Design a mixing disc for cell cultures that a fast stirrer would damage. Three of them sit 55 mm apart on an upright shaft, which moves 3 mm up and down from its middle position at 15 to 20 Hz. We use 600 a year.

The shaft is 6 mm thick. For each disc it has a groove 5.2 mm in diameter and 12 mm long, with square shoulders. The disc is pushed on over the shaft's end by hand, stays in its groove without glue or screws, and can be pulled off for washing.

The whole mixer is lowered through a glass neck of 67 mm bore, and the discs should be as wide as that allows without scraping. For drag, allow 25 N on all three together, about 8 N each, in both directions.

The discs stay in the broth for weeks and are steamed at 121 °C.

Gentle mixing means moving much liquid slowly. At 15 Hz and 3 mm the disc peaks at 0.003 × 2π × 15 = 0.28 m/s, so area has to do the work. A diameter of 64 mm leaves 1.5 mm all round in the 67 mm neck.

Silicone suits the fixing. The 4.6 mm bore stretches by 30% to pass over the 6 mm shaft, then closes into the 5.2 mm groove, still stretched by 13%. The hub is 12 mm long and fills the groove, so the shoulders carry the drag both ways.

Drag bends the disc most at the hub. The hub therefore flares from 10 to 14 mm to meet the web with 2 mm rounds, which also rinse clean. Both faces are alike, so it cannot be fitted upside down.

It is compression-moulded in two halves that part at the rim, away from the bore. How far the rim bends in broth is to be tested.

A web of silicone alone would be too soft. Take silicone of 2.5 MPa and a web 3 mm thick right out to the rim. The 8 N are 0.0026 MPa on the web, and the formula for a flat plate held at the hub gives 0.4 × 0.0026 × 32⁴ / (2.5 × 3³) = 16 mm at the rim. The formula is rough for so large a bend, but the hub moves only 3 mm each way, so the rim would hang back and move little liquid. A ring of 316L sheet is therefore moulded into the middle of the web, 0.5 mm thick, 14 mm inside and 60 mm outside, and the web stays 3 mm thick out to the rim to cover it. Held only at its inner edge, such a ring bends by 1.3 × 0.0026 × 30⁴ / (193 000 × 0.5³) = 0.1 mm. The silicone between the shaft and the ring, even if it were only 3 mm thick, would shear by 8 × ln(7 / 2.6) / (2π × 3 × 0.8) = 0.5 mm, so the rim follows the hub.

The ring's 14 mm hole leaves the hub room to stretch over the shaft. The ring is primed so that silicone bonds to it, and is laid on a first pressing of one half of the web before a second pressing covers it. So it sits in the middle, and no steel meets the broth. The model shows the silicone, with the room that the ring fills.

The model, in CadQuery:

```python
"""Disc."""

import cadquery as cq

DISC_D = 64
HUB_BORE = 4.6
RING_D, RING_HOLE, RING_T = 60, 14, 0.5  # 316L sheet, moulded in

disc = (
    cq.Workplane("XZ")
    .polyline(
        [
            (HUB_BORE / 2, -6),
            (5, -6),
            (7, -1.5),
            (DISC_D / 2, -1.5),
            (DISC_D / 2, 1.5),
            (7, 1.5),
            (5, 6),
            (HUB_BORE / 2, 6),
        ]
    )
    .close()
    .revolve(360, (0, 0, 0), (0, 1, 0))
    # the two circles where the hub meets the web
    .edges(cq.selectors.RadiusNthSelector(2))
    .fillet(2)
)

# the closed room in the web that the steel ring fills
ring = (
    cq.Workplane("XY", origin=(0, 0, -RING_T / 2))
    .circle(RING_D / 2)
    .circle(RING_HOLE / 2)
    .extrude(RING_T)
)
disc = disc.cut(ring)

result = disc
```
